Cables for a whole robot arm, in a bundle of 24 mm, rise through the hollow reducer of its waist, and something has to keep them off the reducer's fast inner shaft and out of the gear grease. The part turns with the reducer's output, ±190° at up to 234°/s, while the bundle twists inside it. Take the output's face as datum and measure down. The output has a 44 mm bore, 12 mm long. Below it the input shaft, with a 45 mm bore, spins at up to 1,270 rpm. A lip seal for a 44 mm shaft sits in the base from 70 to 75 mm, and below it the way through the base is 47 mm wide. Above the datum, the next casting has a recess 53 mm wide and 3.2 deep. Yearly need: 400.

One turned steel tube does three jobs: it lines the cable way, covers the spinning shaft, and gives the seal a surface to run on. The seal's rubbing speed is only 4.08 rad/s × 22 mm = 0.09 m/s, so C45 needs no hardening. Turning alone won't do, though: it leaves a fine spiral that can carry grease under the lip. The 8 mm above the tube's tapered end are therefore plunge-ground to Ra 0.2 to 0.8 µm.

The first 10 mm under the datum are 44.03 mm in diameter and press into the output's bore. Below that the tube drops to 43.9, which eases pressing and leaves 0.55 mm all round to the input shaft. It keeps this width to 76 mm, just past the seal, and then tapers to its end at 80 mm.

A collar of 52 × 3 mm stops it on the output face. The casting above then shuts the collar in, so the tube can't creep out even if the press fit loosens.

The bore is 39 mm, which gives a 24 mm bundle room to twist and leaves about 2.5 mm of wall. The upper mouth is chamfered 0.6 mm and the lower one 0.3 mm, and both are polished round so that they don't cut the cables.

The taper is there for the seal. A seal for a 44 mm shaft wants a lead-in down to about 40.5 mm, or its lip can fold as the tube enters. A plain 0.6 mm chamfer would leave the tip 42.7 mm wide, about 2 mm too much. So the last 4 mm narrow from 43.9 to 40.5, at 23° to the axis. That leaves 0.75 mm of wall at the tip, which is why the mouth there has the smaller chamfer. The taper and its edges are polished, and greased before the tube goes in.

The model, in build123d:

```python
"""J1 cable tube. z = 0 is the reducer's output face and z runs down, so the collar lies at negative z."""

import math
from typing import NamedTuple
from build123d import *

Z = Vector(0, 0, 1)
LEAD_IN = 0.5
GRIP = 0.03  # on the shaft, in a press fit
METRIC = {3: (0.5, 3.4, 5.5, 2.5), 4: (0.7, 4.5, 7, 3), 5: (0.8, 5.5, 8.5, 4), 6: (1, 6.6, 10, 5), 8: (1.25, 9, 13, 6), 10: (1.5, 11, 16, 8), 12: (1.75, 13.5, 18, 10), 16: (2, 17.5, 24, 14)}


def polar(radius, degrees):
    return radius * math.cos(math.radians(degrees)), radius * math.sin(math.radians(degrees))


def ring(d, count, start=0):
    return [polar(d / 2, start + 360 * k / count) for k in range(count)]


def section(points):
    """Half the section of a round piece: (radius, z)."""
    return Face(Wire.make_polygon([(r, 0, z) for r, z in points]))


def turned(points, at=(0, 0, 0), way=Z):
    return Solid.revolve(Plane(at, z_dir=way) * section(points), 360, Axis(at, way))


def eased(points, size=LEAD_IN):
    """An anticlockwise half section with its outside corners chamfered."""
    out = []
    for before, here, after in zip(points[-1:] + points, points, points[1:] + points[:1]):
        a, b = (Vector(before) - Vector(here)).normalized(), (Vector(after) - Vector(here)).normalized()
        convex = here[0] > 0 and b.cross(a).Z > 0.9
        out += [(here[0] + w.X * size, here[1] + w.Y * size) for w in (a, b)] if convex else [here]
    return out


class Holes(NamedTuple):
    """Drilled holes, given by their mouths. A counterbore stands over the mouth."""

    name: str
    mouths: list
    out: Vector
    d: float
    depth: float
    tap: int = 0
    thread: float = 0
    sink: tuple = (0, 0)  # diameter, depth
    reamed: bool = False
    fine: float = 0  # the pitch of a fine thread

    pitch = property(lambda self: self.fine or METRIC[self.tap][0])

    def tools(self):
        steps = [(self.sink[0], self.sink[1] + 0.2, 0)] if self.sink[0] else []
        top = 0 if steps else 0.2
        if self.tap:
            steps.append((self.tap, top, -self.thread))
        if self.depth > self.thread:
            steps.append((self.d, -self.thread if self.tap else top, -self.depth))
        half = [(0, steps[0][1]), *[(d / 2, z) for d, *ends in steps for z in ends], (0, steps[-1][2])]
        return [turned(half, mouth, self.out) for mouth in self.mouths]

    def threads(self):
        return [{"male": False, "d": self.tap, "pitch": self.pitch, "from": p, "to": p - self.out * self.thread} for p in self.mouths]


def machine(features):
    """Cuts the features from the piece that is being built."""
    for feature in features:
        if not isinstance(feature, Holes):
            for tool in feature.tools():
                add(tool, mode=Mode.SUBTRACT)
    holes = [tool for feature in features if isinstance(feature, Holes) for tool in feature.tools()]
    if holes:
        add(holes, mode=Mode.SUBTRACT)


class Reducer(NamedTuple):
    """A greased and sealed reducer with its own output bearing. The output face is z = 0, the input lies toward +z."""

    name: str
    ratio: float
    length: int
    nose: int  # how far the output stands out of the case
    body: int
    flange: tuple  # diameter, from, to
    case_ring: tuple  # circle, count, thread
    output: int
    output_ring: tuple
    web: int  # thickness of the output flange
    hub: int  # of the input
    stand: int  # back face to the input's shoulder
    shaft: int
    reach: float
    grams: tuple  # case, output, input
    tube: float = 0  # the way through it, if it is hollow
    input_ring: tuple = ()
    dowel: int = 0
    seal_at: float = 0  # an O-ring on the body
    clock: float = 0  # the case is turned so that the belt passes between its screws
    mouth: float = 0  # the output's bore, where it is wider than the way
    spigot: tuple = ()  # diameter, height: it centres the link, where the output's rim is too wide for an H7 seat

    wave = property(lambda self: "strain" in self.name)
    through_bolted = property(lambda self: not self.wave and not self.tube)  # a solid cycloidal carrier; the other outputs are tapped
    shoulder = property(lambda self: self.length + self.stand)
    case_spots = property(lambda self: ring(*self.case_ring[:2], 180 / self.case_ring[1] + self.clock))
    output_spots = property(lambda self: ring(*self.output_ring[:2], 180 / self.output_ring[1]))
    dowel_spot = property(lambda self: (self.output_ring[0] / 2, 0))
    dowel_in = property(lambda self: DOWEL_OUT if self.wave else DOWEL_IN)


J1_REDUCER = Reducer("hollow cycloidal reducer 32.5:1, 490 N m, with angular contact main bearings", 32.5, 56, 5, 186, (222, 19, 33), (204, 12, 8), 150, (120, 12, 8), 20, 80, 1, 54, 4, (5600, 7400, 1000), 44, (67, 8, 4), 8, 38)
DOWEL_IN, DOWEL_OUT = 10, 6  # pressed into a cycloidal unit's carrier; a strain wave unit has no back for an anvil, so there the link holds it


def tube_section(unit, length, wall, collar, cup=()):
    """A cable guide tube with a smooth bore, pressed into a hollow reducer's output; its collar lies on the output face, where the next piece shuts it in."""
    bore, grip, free = unit.tube / 2 - wall, ((unit.mouth or unit.tube) + GRIP) / 2, unit.tube / 2 - 0.05
    mouth = [(bore, cup[1]), (cup[0] / 2, cup[1]), (cup[0] / 2, -collar[1])] if cup else [(bore, -collar[1])]
    neck = [(grip, cup[1] + 1.5), (free, cup[1] + 1.5)] if cup else [(grip, 10), (free, 10.5)]
    return eased([*mouth, (collar[0] / 2, -collar[1]), (collar[0] / 2, 0), (grip, 0), *neck, (free, length), (bore, length)], min(wall / 4, 1))


DECK = 144
J1_OUTPUT = 223
J1_TUBE = tube_section(J1_REDUCER, J1_OUTPUT - DECK - 3, 2.5, (52, 3))
SEAL_LEAD, LOWER_MOUTH = (40.5, 4), 0.3  # the taper that opens the seal's lip: diameter at its tip, length; and the chamfer inside the tip
free, bore, taper = J1_TUBE[-4][0], J1_TUBE[-1][0], J1_OUTPUT - DECK - 3
tip = taper + SEAL_LEAD[1]
# The taper takes the place of the lower end's two chamfers, which are the last four points.
half_section = [*J1_TUBE[:-4], (free, taper), (SEAL_LEAD[0] / 2, tip), (bore + LOWER_MOUTH, tip), (bore, tip - LOWER_MOUTH)]
holes = ()

with BuildPart() as piece:
    revolve(section(half_section), Axis.Z)
    machine(holes)

result = piece.part
```
